Service staff plug a four-wire serial lead into the end of a motor drive. Please design the socket on its circuit board.

The lead's plug has a 2.5 mm pitch. It needs an opening 10.8 mm wide and 4.5 mm high, 7 mm deep, starting 0.8 mm above the board. Two ribs on its top, 3.75 mm to either side of the middle, need 1.2 mm of width over the first 5.2 mm of that depth. It accepts 0.64 mm pins, 3 mm above the board.

The plug enters parallel to the board through a window in the case. The window's upper edge is 6.9 mm above the board, and the case's inner face stands 9.7 mm in front of the row of soldering holes. The board is 1.6 mm thick, with 0.95 mm holes.

It carries logic signals only and is used a few times a year. We need 20,000.

The case sets the outline: the socket may reach 9.7 mm forward of its soldering pins and 6.9 mm up. I make it 9.2 mm and 6.1 mm, so it stays just behind the case and the window frames it.

The housing is moulded in PA6. Round the 10.8 x 4.5 mm opening the walls are 0.8 mm thick at the sides, floor and roof, which is enough for a plug used a few times a year. The block behind the opening is 4.5 mm thick; it holds the pins and takes the push.

Two slots, 1.2 mm wide, run through the roof from the mouth. They take the plug's ribs, and a plug turned upside down meets solid floor there.

The four contacts are 0.64 mm thick and end 1.2 mm inside the mouth, where they are protected. Their tails reach 1.4 mm through the board for soldering.

The part in FreeCAD (millimetres):

```python
"""Serial socket."""

import FreeCAD as App
import Part
from FreeCAD import Vector

BOARD_T = 1.6
XH_PITCH = 2.5


def row(count, pitch):
    return [(k - (count - 1) / 2) * pitch for k in range(count)]


def block(x0, x1, y0, y1, z0, z1):
    return Part.makeBox(x1 - x0, y1 - y0, z1 - z0, Vector(x0, y0, z0))


def rods(spots, d, length, direction):
    return [Part.makeCylinder(d / 2, length, spot, direction) for spot in spots]


LEG_END = -BOARD_T - 1.4

socket = block(-6.2, 6.2, -2.3, 9.2, 0, 6.1)
socket = socket.cut(block(-5.4, 5.4, 2.2, 9.2, 0.8, 5.3))
for x in (-3.75, 3.75):
    socket = socket.cut(block(x - 0.6, x + 0.6, 4, 9.2, 5, 7))

legs = rods([Vector(x, 0, 0) for x in row(4, XH_PITCH)], 0.64, -LEG_END, Vector(0, 0, -1))
pins = rods([Vector(x, 2, 3) for x in row(4, XH_PITCH)], 0.64, 6, Vector(0, 1, 0))
socket = socket.multiFuse(legs + pins).removeSplitter()

result = socket
Part.show(result)
```
